- Wing rib of a drone, 202 mm from the centre line. It holds the skins in shape and dams the rigid foam that is poured outboard of it. The bay inboard must stay open for connectors.
- Datum: u aft from the leading edge, w up from the chord line.
- Outer section (u: upper w / lower w): 46: 25.5 / −13.4; 115: 38.3 / −12.8; 230: 40.0 / −7.3; 345: 24.3 / −3.8; 437: 5.7 / −1.9.
- Skins: aluminium, 0.38 thick. Wooden edge strips fill the section ahead of u = 12 and behind u = 444.
- Passing through, and glued in: joiner sleeve, 37 across, at (125, 14); power duct, 25, at (76, 9); cable conduit, 8, at (320, 10).
- The foam enters at the far end of the panel near u = 178, and its air must escape.
- 120 a year.

This rib is a wall as much as a former, so it has no lightening holes. Birch plywood of 4 mm, laser-cut, gives the skins an edge to glue to and stands up to the rising foam.

The outline is the wing section moved in by 0.48 mm: the skin and 0.1 mm of epoxy. It stops 0.1 mm short of both edge strips.

Each tube has a hole 0.2 mm over its diameter, so the glue that holds it also seals it. The joiner sleeve is the tight one: its 37.2 mm hole leaves about 6 mm of wood above.

The only open hole is a 5 mm vent at u = 400, w = 6. It lies near the thin tail of the section, far from where the foam comes in, so air leaves there while little foam follows.

CAD program (build123d, mm):

```python
"""Inner rib."""

import math
from build123d import *

BOND = 0.1
PLY = 4
CHORD, TIP_CHORD, WING_EDGE = 460, 290, 1.1  # the last is half the trailing edge's thickness
INNER_WALL = 0.38
NOSE_STRIP, TRAILING_STRIP_U = (4.5, 12), 444  # the metal skins lap onto wooden mouldings: from u, to u at the nose; from u at the tail
UPPER, LOWER = (0.17, 0.30, 0.20), (0.125, 0, 0.04)  # section
PANEL_SPAN = 1140
JOINER_AT = (125, 14)
SLEEVE = (37, 0.8)
DUCT, DUCT_AT, CONDUIT, LEAD_AT = (25, 0.5), (76, 9), (8, 0.5), (320, 10)  # cable ways through the foam


def between(a, b, share):
    return tuple(between(p, q, share) for p, q in zip(a, b)) if isinstance(a, tuple) else a + (b - a) * share


def spline(points):
    return Edge.make_spline([Vector(p) for p in points], parameters=list(range(len(points))))


def loop(*runs):
    """A closed outline: each run of points is a smooth curve, each single point a corner, with straight lines between."""
    runs = [[Vector(p) for p in run] if isinstance(run, list) else [Vector(run)] for run in runs]
    edges = []
    for run, following in zip(runs, runs[1:] + runs[:1]):
        edges += [spline(run)] if len(run) > 1 else []
        edges += [Edge.make_line(run[-1], following[0])] if (run[-1] - following[0]).length > 1e-6 else []
    return Wire(edges)


def foil_height(fullness, edge, share):
    """Height of an aerofoil's face at a share of the chord; fullness and the trailing edge's height in millimetres."""
    nose, middle, tail = fullness
    return math.sqrt(share) * (1 - share) * (nose * (1 - share) ** 2 + 2 * middle * share * (1 - share) + tail * share ** 2) + edge * share


def foil(fullness, lead, chord, edge, inset=0, start=None, end=None, sweep=0, sheared=False):
    """Points (u, height) along one face, moved inward by inset; sweep: the leading edge's run aft per millimetre of span; sheared: it starts square to the face."""
    first, last = (math.sqrt((u - lead) / chord) for u in (lead if start is None else start, lead + chord if end is None else end))
    points = []
    for i in range(21):
        t = between(first, last, i / 20 if first else (i / 20) ** 1.4)
        here = Vector(lead + t * t * chord, foil_height(fullness, edge, t * t))
        way = (Vector(lead + (t + 1e-6) ** 2 * chord, foil_height(fullness, edge, (t + 1e-6) ** 2)) - here).normalized()
        run = sweep * (1 - t * t)
        step = Vector(way.Y * (1 + run * run), -way.X) * inset / math.hypot(1, run * way.Y)
        if t and (i == 0 and not sheared or i == 20):  # the ends keep their u
            step = Vector(0, step.Y - step.X * way.Y / way.X * (i == 0 or end is not None))
        points.append((here.X + step.X, here.Y + step.Y if t else 0))
    return points


def scaled(fullness, chord, more=1):
    return tuple(f * chord * more for f in fullness)


def wing_face(up, y=0, inset=0, start=None, end=None, sheared=False):
    """The upper (1) or lower (-1) face of the wing, y along the outer panel."""
    chord = between(CHORD, TIP_CHORD, y / PANEL_SPAN)
    return [(u, up * w) for u, w in foil(scaled(UPPER if up > 0 else LOWER, chord), CHORD - chord, chord, WING_EDGE, inset, start, end, sheared=sheared)]


INNER_ENDS = dict(start=NOSE_STRIP[1] + BOND, end=TRAILING_STRIP_U - BOND)  # of its ribs and foam


def rib_outline(face, wall, **ends):
    return loop(face(1, inset=wall + BOND, **ends), face(-1, inset=wall + BOND, **ends)[::-1])


def way_for(at, size):
    """The hole for a tube that is bonded in a rib."""
    return *at, size[0] + 2 * BOND


FOAM_WAYS = [way_for(JOINER_AT, SLEEVE), way_for(DUCT_AT, DUCT), way_for(LEAD_AT, CONDUIT)]


def inner_outline():
    return rib_outline(wing_face, INNER_WALL, **INNER_ENDS)


outline = inner_outline()
thickness = PLY
holes = FOAM_WAYS + [(400, 6, 5)]
windows = ()
slots = ()
tabs = ()

with BuildPart() as piece:
    with BuildSketch():
        add(Face(outline))
        for x, y, width, height in tabs:
            with Locations((x, y)):
                Rectangle(width, height)
        for x, y, diameter in holes:
            with Locations((x, y)):
                Circle(diameter / 2, mode=Mode.SUBTRACT)
        for x, y, width, height, corner in windows:
            with Locations((x, y)):
                RectangleRounded(width, height, corner, mode=Mode.SUBTRACT)
        for x, y, width, height in slots:
            with Locations((x, y)):
                Rectangle(width + 2 * BOND, height + 2 * BOND, mode=Mode.SUBTRACT)
    extrude(amount=thickness, dir=(0, 0, 1))

result = piece.part
```
